The last wheel of a small gripper's gear train turns its lead screw. It must run 4.5 times slower than a steel pinion of module 0.3, with 12 teeth shifted by +0.3, whose axis is 9.9 mm away and whose teeth are 3.6 mm long. The screw offers a 6.00 mm seat with a flat 2.60 mm from its centre. An 8 mm collar stops the wheel above, a thrust bearing's washer holds it below, and those two faces are 3.0 mm apart. Torque peaks at 77 N mm and speed at 900 rpm, greased, in a round space 17.4 mm across. Production is 800 a year.

The ratio sets 54 teeth. A shift of −0.3 cancels the pinion's and keeps the standard centre distance, 0.3 × 66 / 2 = 9.9 mm. The tips come to 16.62 mm across, which leaves 0.39 mm all round.

Brass C360 runs well against steel and cuts cleanly. The blank is turned, the bore broached and the teeth hobbed. Tooth load is 77 / 8.1 = 9.5 N, which is light for a wheel 3 mm wide. That width also fills the space between collar and bearing, so the wheel needs no fastener.

The bore is 6.02 mm with a matching flat, 0.02 mm clear of the seat, so the wheel slides on by hand and the flat carries the torque. A 0.3 mm chamfer at the collar end leads it on and clears the corner under the collar.

The model, in FreeCAD:

```python
"""Screw gear."""

import math
import FreeCAD as App
import Part
from FreeCAD import Vector

SLIP = 0.02
LEAD_IN = 0.3  # the chamfer at a seat's mouth
MODULE, PRESSURE_ANGLE, BACKLASH = 0.3, 20, 0.02
SCREW_GEAR = (54, -0.3)
SCREW_GEAR_Z = (9.3, 12.3)
GEAR_SEAT_D = 6
SEAT_FLAT = 2.6


def polar(radius, angle):
    return Vector(radius * math.cos(math.radians(angle)), radius * math.sin(math.radians(angle)), 0)


def tip_d(gear):
    return MODULE * (gear[0] + 2 + 2 * gear[1])


def gear_outline(gear):
    """Involute teeth, one of them on +x."""
    teeth, shift = gear
    angle = math.radians(PRESSURE_ANGLE)
    pitch, tip = MODULE * teeth / 2, tip_d(gear) / 2
    base, root = pitch * math.cos(angle), tip - 2.25 * MODULE
    half_tooth = (MODULE * (math.pi / 2 + 2 * shift * math.tan(angle)) - BACKLASH) / (2 * pitch) + math.tan(angle) - angle

    def flank(radius, side, turn):
        roll = math.acos(min(base / radius, 1))
        return polar(radius, turn + side * math.degrees(half_tooth - math.tan(roll) + roll))

    def spline(points):
        curve = Part.BSplineCurve()
        curve.interpolate(points)
        return curve.toShape()

    radii = [root + (tip - root) * (k / 4) ** 1.5 for k in range(5)]
    step = 360 / teeth
    edges = []
    for k in range(teeth):
        turn = k * step
        edges += [
            spline([flank(r, -1, turn) for r in radii]),
            Part.Arc(flank(tip, -1, turn), polar(tip, turn), flank(tip, 1, turn)).toShape(),
            spline([flank(r, 1, turn) for r in reversed(radii)]),
            Part.Arc(flank(root, 1, turn), polar(root, turn + step / 2), flank(root, -1, turn + step)).toShape(),
        ]
    return Part.Face(Part.Wire(edges))


def flatted(d, flat):
    """A circle with a flat toward -y, so far from its centre."""
    x = math.sqrt((d / 2) ** 2 - flat ** 2)
    left, right = Vector(-x, -flat, 0), Vector(x, -flat, 0)
    arc = Part.Arc(right, Vector(0, d / 2, 0), left).toShape()
    return Part.Face(Part.Wire([arc, Part.makeLine(left, right)]))


SCREW_GEAR_BORE = (GEAR_SEAT_D + SLIP, SEAT_FLAT + SLIP)
gear = SCREW_GEAR
span = SCREW_GEAR_Z
bore = SCREW_GEAR_BORE

width = span[1] - span[0]
part = gear_outline(gear).extrude(Vector(0, 0, width))
part = part.cut(flatted(*bore).extrude(Vector(0, 0, width)))

sink_r, inner_r = bore[0] / 2 + LEAD_IN, bore[1] - SLIP
depth = sink_r - inner_r
part = part.cut(Part.makeCone(inner_r, sink_r, depth, Vector(0, 0, width - depth)))

result = part
Part.show(result)
```
